On top of a robot, a mast stands in a socket that is screwed to a plastic cover 6 mm thick. When somebody knocks the mast, one of the three 3.5 mm screws pulls with 153 N, and its head must not work into the plastic. The screws come from below, on a radius of 46 mm from the mast's axis, 120° apart; their heads are 6.6 mm across. The socket passes down through the cover and is 76 mm across there. Below, 11 mm under the cover, lies the top of a tank. A foam ring, 100 to 120 mm across, seals between that top and this part, and works when pressed to between 6 and 8 mm. A filler grommet limits the room to a radius of 63 mm. Disinfectant fog passes close by. 1,000 a year.

Directly on the plastic, a screw's head would bear on a ring of only 18 mm² round a 4.5 mm hole: 153 N / 18 = 8.5 MPa at each knock, on a material that creeps. One stiff ring under all three heads spreads the pull over the cover; the screw itself still carries its 153 N.

It is a flat ring, 120 mm outside and 78 mm inside, which clears the socket by 1 mm all round. The outer edge matches the foam ring, which is glued to the underside and needs a flat, closed face there. The screw heads end at a radius of 49.3 mm, just inside the foam's 50.

The thickness is 4 mm, which leaves 7 mm for the foam, the middle of its range.

Fog and disinfectant rule out painted steel, whose coat the screws would break, so it is 304, laser-cut, tumbled and passivated. The three holes are 4.5 mm, so the screws bite only in the socket.

The part in CadQuery (millimetres):

```python
"""Backing ring. Under the tank cover, it spreads the pull of the collar's screws when the mast is knocked"""

import math
import cadquery as cq

CLEAR = {3: 3.4, 4: 4.5, 5: 5.5, 6: 6.6}  # clearance holes, ISO 273
COLLAR_SCREW_R = 46
COLLAR_HOLE = 78
BACKING_D = 120
BACKING_T = 4
COLLAR_SCREWS = [(COLLAR_SCREW_R * math.cos(math.radians(a)), COLLAR_SCREW_R * math.sin(math.radians(a))) for a in (90, 210, 330)]

ring = (
    cq.Workplane("XY")
    .circle(BACKING_D / 2)
    .circle(COLLAR_HOLE / 2)
    .pushPoints(COLLAR_SCREWS)
    .circle(CLEAR[4] / 2)
    .extrude(BACKING_T)
)

result = ring
```
